A motor's front bearing sits in an aluminium flange and must not move back out of it. This part holds it there. Distances are from the flange's rear face round the bearing.

- Bearing: outer ring 80 mm outside and 68 mm inside, standing 0.2 mm proud of the face. Its inner ring and shields must not be touched.
- Flange: four M5 threads on a 96 mm circle. The flat face reaches 114 mm in diameter.
- Behind it, winding ends at 400 V begin 12 mm from the face. Leave at least 5 mm of air.
- Load: the hanging 7.5 kg rotor, about 74 N, and knocks in handling.
- The screws can't be reached again once the motor is shut.
- 3,000 a year.

A flat ring does this job, so it is laser cut from 5 mm S355, then drilled and countersunk in a jig. At 3,000 a year that needs no press tool. Zinc keeps rust out of the bearing.

The bore is 71 mm. It covers the outer ring from there to 80 mm and stays clear of everything that turns. Because the bearing stands 0.2 mm proud, the screws press the retainer on the ring before it can rest on the flange. They go in with thread lock, as nobody can tighten them once the motor is shut, and a loose one could back out toward the winding.

The screws are countersunk, as cap heads would stand 5 mm nearer to the winding. With flush heads about 7 mm of air is left. The countersinks are 2.85 mm deep, and 5 mm of plate leaves 2.15 mm of plain hole under them. The outside is 114 mm, as far as the flat face goes, which leaves 3.4 mm of plate outside the heads.

The model, in CadQuery:

```python
"""Bearing retainer.

z = 0 is its face on the bearing, 0.2 mm behind the flange's face, and z runs toward the winding.
"""

import cadquery as cq

CLEAR = {4: 4.5, 5: 5.5, 6: 6.6, 8: 9, 10: 11}  # ISO 273, medium
SINK_D = 11.2  # ISO 10642 M5
RETAINER_D, RETAINER_BORE, RETAINER_T, RETAINER_PCD = 114, 71, 5, 96

retainer = (
    cq.Workplane("XY")
    .circle(RETAINER_D / 2)
    .circle(RETAINER_BORE / 2)
    .extrude(RETAINER_T)
    .faces(">Z")
    .workplane(origin=(0, 0, RETAINER_T))
    .polarArray(RETAINER_PCD / 2, 45, 360, 4)
    .cskHole(CLEAR[5], SINK_D, 90)
)

result = retainer
```
